- Ends the sheath of a finger's pull cable and sets the cable's slack, 1.5 mm each way from the middle, by hand.
- Screws into an M3 through thread in an aluminium plate 5.6 mm thick. A slider moves right behind the plate, so nothing may stand out there.
- A thin M3 lock nut, ground down to 1.5 mm, holds the setting on the open side.
- Sheath: 1.8 mm outside, pushes on the adjuster. Cable: 0.95 mm, runs through and on behind the plate.
- The sheath's push equals the cable's pull: 222 N when a heavy bag is carried, 333 N in a jolt.
- 40 a year, for dry indoor use.

A hollow M3 screw does all of this in one piece, turned from brass C360, which threads cleanly and doesn't seize in aluminium.

The shank's length adds up from the travel: 0.9 mm of thread run-out, 1.5 for the nut, 3 of adjustment and 2.6 that always stay in the plate make 8 mm. Screwed fully in, 5.6 mm are in the plate, so the end is just flush and the slider passes. Screwed fully out, 2.6 mm still hold: the jolt's 333 N over half of the thread's cylinder, π × 2.5 × 2.6 / 2 = 10 mm², is about 33 MPa, and the brass shears at some 200.

The head, 4 mm across and 2.5 high, is turned with the fingers. On a smooth head so small they slip when they hold it against the turning lock nut, so it has a fine straight knurl, 4 mm over the crests: 25 grooves, 0.5 mm apart and 0.2 deep. These leave 0.85 mm of wall round the sheath's hole, so the knurl is rolled before that is drilled. A hole of 1.9 mm, 2 mm deep, takes the sheath; beyond it the bore narrows to 1.3 mm, which stops the sheath and lets the cable run.

The model, in OpenSCAD:

```openscad
// Sheath adjuster.

$fn = 96;
eps = 0.01;

SHEATH_D = 1.8;
SHEATH_HOLE = SHEATH_D + 0.1;
SHEATH_SEAT = 2;

ADJUSTER_RUN_OUT = 0.9;
ADJUSTER_HEAD = [4, 2.5];  // diameter, height
ADJUSTER_WAY = 1.3;
LOCK_NUT_T = 1.5;
ADJUSTER_GRIP = 2.6;  // the least thread that an adjuster keeps in its hole
TAKE_UP = 1.5;

// straight grooves round the head, 0.5 apart; rolled before the sheath's hole is drilled
KNURLS = 25;
KNURL_DEPTH = 0.2;

// Half the section of a turned piece, from its [diameter, z] outside and its bore.
module half(profile, bore) {
    polygon([
        [bore / 2, profile[0][1]],
        for (p = profile) [p[0] / 2, p[1]],
        [bore / 2, profile[len(profile) - 1][1]]
    ]);
}

// A drilled hole, down from the origin, with its pointed end.
module drilled(d, depth, angle = 118) {
    rotate_extrude()
        polygon([
            [0, eps],
            [0, -depth - d / 2 / tan(angle / 2)],
            [d / 2, -depth],
            [d / 2, eps]
        ]);
}

function adjuster_outline(take_up) =
    let (
        shank = ADJUSTER_RUN_OUT + LOCK_NUT_T + 2 * take_up + ADJUSTER_GRIP,
        head = ADJUSTER_HEAD[0],
        high = ADJUSTER_HEAD[1]
    )
    [[2.4, -shank], [3, 0.3 - shank], [3, 0], [head, 0], [head, high]];

module screw(take_up) {
    difference() {
        rotate_extrude()
            half(adjuster_outline(take_up), ADJUSTER_WAY);

        for (i = [0 : KNURLS - 1])
            rotate([0, 0, i * 360 / KNURLS])
                translate([ADJUSTER_HEAD[0] / 2, 0, -eps])
                    cylinder(r = KNURL_DEPTH, h = ADJUSTER_HEAD[1] + 2 * eps, $fn = 4);

        translate([0, 0, ADJUSTER_HEAD[1]])
            drilled(SHEATH_HOLE, SHEATH_SEAT);
    }
}

screw(TAKE_UP);
```
